- Inside a small rotary liquid valve, this piece passes spring force and torque from a steel shaft to a soft PTFE rotor.
- Datum: the valve's axis and the rotor's rear face. Angles run clockwise from the top, seen from the rotor's side.
- Rotor: 16.9 mm across, 6 mm thick, rear edge chamfered 0.4. It tends to spread under lasting load.
- Two 2 mm steel pins run through to rotor and shaft, on a 6 mm radius at 150° and 310°. They must stay in this piece when the valve is opened.
- Shaft: a ball nose of 5 mm radius presses on the axis, 2 to 3 mm behind the rotor. It may tilt slightly.
- Surrounding bore: 21 mm.
- Load: 254 N constantly; up to 0.45 N m while turning.
- Traces of acid or alkali may reach it.
- Yearly need: 150.

A point load of 254 N would dent PTFE, so a stiff disc has to spread it over the rotor's whole flat back, 16.1 mm across less the two pins, at about 254 / 197 mm² = 1.3 MPa. The rotor must also be kept from spreading. Both jobs suit a shallow cup, turned from 303 stainless. That steel stands traces of alkali, but its sulphur lets acids pit it, above all hydrochloric, so the material must change to 316L before the cup is made. Hydrochloric acid attacks 316L too, only more slowly, so a leak still has to be rinsed off.

The cup's bore is 17 mm, 0.1 over the rotor, and its rim reaches 2.5 mm forward. A 0.3 mm chamfer leads the rotor in. Outside it measures 20 mm, so it turns freely in the 21 mm bore.

The floor is 2.5 mm thick, which gives each pin a grip longer than its own diameter. The pin holes are 1.98 mm for a press fit. At 0.45 N m each pin carries about 0.45 / (2 × 0.006) = 38 N. The back stays flat, so the ball nose can tilt without tilting the rotor.

CAD program (CadQuery, mm):

```python
"""Pressure pad."""

import math
import cadquery as cq

TIGHT = 0.02  # the two pin holes are reamed so much under size
ROTOR_D = 17
PAD_D = 20
PAD_CUP = 2.5
PAD_FLOOR = 2.5
DRIVE_PINS = 12
PIN_ANGLES = (150, 310)


def clock(r, angle):
    """A point so many degrees clockwise from the top, for pieces whose z runs rearward and whose y points down."""
    return (r * math.sin(math.radians(angle)), -r * math.cos(math.radians(angle)))


PIN_AT = [clock(DRIVE_PINS / 2, angle) for angle in PIN_ANGLES]
PAD = [(0, 0), (ROTOR_D / 2, 0), (ROTOR_D / 2, 0.3 - PAD_CUP), (ROTOR_D / 2 + 0.3, -PAD_CUP), (PAD_D / 2, -PAD_CUP), (PAD_D / 2, PAD_FLOOR), (0, PAD_FLOOR)]

result = (
    cq.Workplane("XZ")
    .polyline(PAD)
    .close()
    .revolve(360, (0, 0, 0), (0, 1, 0))
    .faces(">Z")
    .workplane(origin=(0, 0, 0))
    .pushPoints(PIN_AT)
    .hole(2 - TIGHT)
)
```
